- Carries one side of an instrument box on the roof of a six-legged walking machine.
- Datum: rear face of the roof's front cross rail, at its top edge. Distances run rearward.
- Front: the cross rail is aluminium box section, 80 mm high, and this piece butts against its rear face.
- Rear: a cross tie, 40 mm wide and 80 mm high, meets the inner side between 470 and 510 mm. Its top is level with the rail's.
- On top: two rubber mounts, 40 mm in diameter, at 20 and 470 mm. Each has an M8 stud that reaches 23 mm down.
- Load: about 25 N on each mount, and the jolts of walking. The box holds tilt sensors, so stiffness matters more than strength.
- Welded frame, painted, used in rain.
- Quantity: one a year.

This is a short beam between a rail and a tie, with two threaded seats on top. I saw it from 6061-T6 box section, 40 x 80 x 4 mm, which welds to both neighbours and has their height, so all the tops are level. The 40 mm width just carries the mounts. The front one reaches to the rail's seam and the rear one to the tie's, so both welds are ground flush on top before the mounts go on.

The length is 510 mm, so the rear end finishes flush with the tie's far side and the weld has the tie's full width.

An M8 stud needs more thread than a 4 mm wall offers, and no nut can be held inside near the front end. I therefore drill two 11 mm holes for flush rivet nuts, at 20 and 470 mm from the front. Their threads sit inside the tube, where the 23 mm studs have room. A 5 mm hole in the underside drains it.

CAD program (CadQuery, mm):

```python
"""Outer bearer. The origin is the tube's centre: its front end is at x = -255 and its top at z = 40."""

import cadquery as cq

BOTH = (-1, 1)
RIVET_NUTS = {5: (7, 10, 6), 6: (9, 12, 7), 8: (11, 14, 9)}  # flush rivet nuts for tube: body, length as set, thread

STATION = 800
BAR = 40
DEEP = 80
WALL = 4
TOP_RAIL_Y = -STATION - 10
TOP_RAIL_BACK = TOP_RAIL_Y + BAR / 2
TOP_BOX_Y, TOP_BOX_FEET_Y = -545, 225
FOOT_YS = [TOP_BOX_Y + s * TOP_BOX_FEET_Y for s in BOTH]

OUTER_BEARER_END = FOOT_YS[1] + BAR
LENGTH = OUTER_BEARER_END - TOP_RAIL_BACK
MIDDLE_Y = (TOP_RAIL_BACK + OUTER_BEARER_END) / 2

# A box section along X
tube = (
    cq.Workplane("YZ")
    .rect(BAR, DEEP)
    .rect(BAR - 2 * WALL, DEEP - 2 * WALL)
    .extrude(LENGTH / 2, both=True)
)

# Rivet nut holes in the top wall, under the feet of the top box
tube = (
    tube.copyWorkplane(cq.Workplane("XY", origin=(0, 0, DEEP / 2)))
    .pushPoints([(y - MIDDLE_Y, 0) for y in FOOT_YS])
    .circle(RIVET_NUTS[8][0] / 2)
    .cutBlind(-6)
)

# Vent in the bottom wall
tube = (
    tube.copyWorkplane(cq.Workplane("XY", origin=(0, 0, -DEEP / 2)))
    .pushPoints([(0, 0)])
    .circle(5 / 2)
    .cutBlind(WALL + 1)
)

result = tube
```
